- Sheet for the rotor core of a ten-pole servo motor. The core carries the magnets and passes their pull to the shaft.
- Shaft: seat 22.06 mm in diameter and 52.5 mm long, with a slot 4 mm wide and 1.2 mm deep.
- Magnets: two rows of ten, each 26 mm long, glued on at radius 18.5. Each spans 32.4° and is 1.4 mm thick at its edges. One row must sit 3° round from the other.
- A tape is wound over the magnets, so nothing may stand above their edges.
- Torque 7.17 N m at peak; 5,000 rpm at most.
- 104 sheets a motor, 2,080,000 a year, all from one tool.

One tool has to give two rows 3° apart. The pattern of ribs that space the magnets is therefore turned 1.5° from symmetry about the shaft's slot. Turning one pack over moves its magnets 3° from the other's.

Sheets are 0.5 mm M400-50A, stamped in a progressive die. The rim is 37 mm, with ten ribs 1.05 mm wide in gaps of 1.16 mm. They are 1.2 mm high and end 0.2 mm below the magnets' edges.

The bore is 22.1 mm, which leaves 0.02 mm all round for adhesive. A tongue 3.94 mm wide enters the slot and sets the angle. If the bond carried nothing, peak torque would press on it with about 680 N over 26 mm² of flat flank, or 26 MPa.

Five half-sheared pegs lock the sheets together. They lie between five 2.5 mm holes at radius 15.

CAD program (CadQuery, mm):

```python
"""Rotor lamination."""

import math
import cadquery as cq

SHEET = 0.5
INTERLOCK = (1.5, 0.25)  # diameter and height of the half-sheared pegs by which the die stacks the sheets
INTERLOCK_FIT = 0.02
POLES = 10
CORE_D = 37
CORE_BORE = 22.1  # bonded on its seat
CORE_RIB = (1.05, 1.2)  # width and height of the ribs between magnets; they end just under the magnets' edges
CORE_HOLES = (5, 15, 2.5)  # count, radius, diameter; the interlocks lie between them
CORE_KEY = (4, 1.2)  # width and depth of the slot in the shaft
SKEW = 3  # between the two rows of magnets; the front pack is turned over
SEAT_D = 22.06  # for the core


def polar(radius, angle):
    return radius * math.cos(math.radians(angle)), radius * math.sin(math.radians(angle))


FIRST_POLE = 90 + SKEW / 2
ROTOR_INTERLOCKS = [polar(CORE_HOLES[1], 270 + k * 360 / CORE_HOLES[0]) for k in range(CORE_HOLES[0])]

count, radius, d = CORE_HOLES

ribs = (
    cq.Workplane("XY")
    .polarArray(CORE_D / 2, FIRST_POLE + 180 / POLES, 360, POLES)
    .rect(2 * CORE_RIB[1], CORE_RIB[0])
    .extrude(SHEET)
    .edges("|Z")
    .fillet(0.25)
)

# the tongue carries the torque and sets the skew
tongue = (
    cq.Workplane("XY")
    .center(0, -SEAT_D / 2)
    .rect(CORE_KEY[0] - 0.06, 2 * CORE_KEY[1] - 0.4)
    .extrude(SHEET)
    .edges("|Z")
    .fillet(0.3)
)

pegs = (
    cq.Workplane("XY", origin=(0, 0, SHEET))
    .pushPoints(ROTOR_INTERLOCKS)
    .circle((INTERLOCK[0] + INTERLOCK_FIT) / 2)
    .extrude(INTERLOCK[1])
)

lamination = (
    cq.Workplane("XY")
    .circle(CORE_D / 2)
    .circle(CORE_BORE / 2)
    .extrude(SHEET)
    .union(ribs)
    .union(tongue)
    .polarArray(radius, 90, 360, count)
    .circle(d / 2)
    .cutThruAll()
    .pushPoints(ROTOR_INTERLOCKS)
    .circle(INTERLOCK[0] / 2)
    .cutBlind(INTERLOCK[1])
    .union(pegs)
)

result = lamination
```
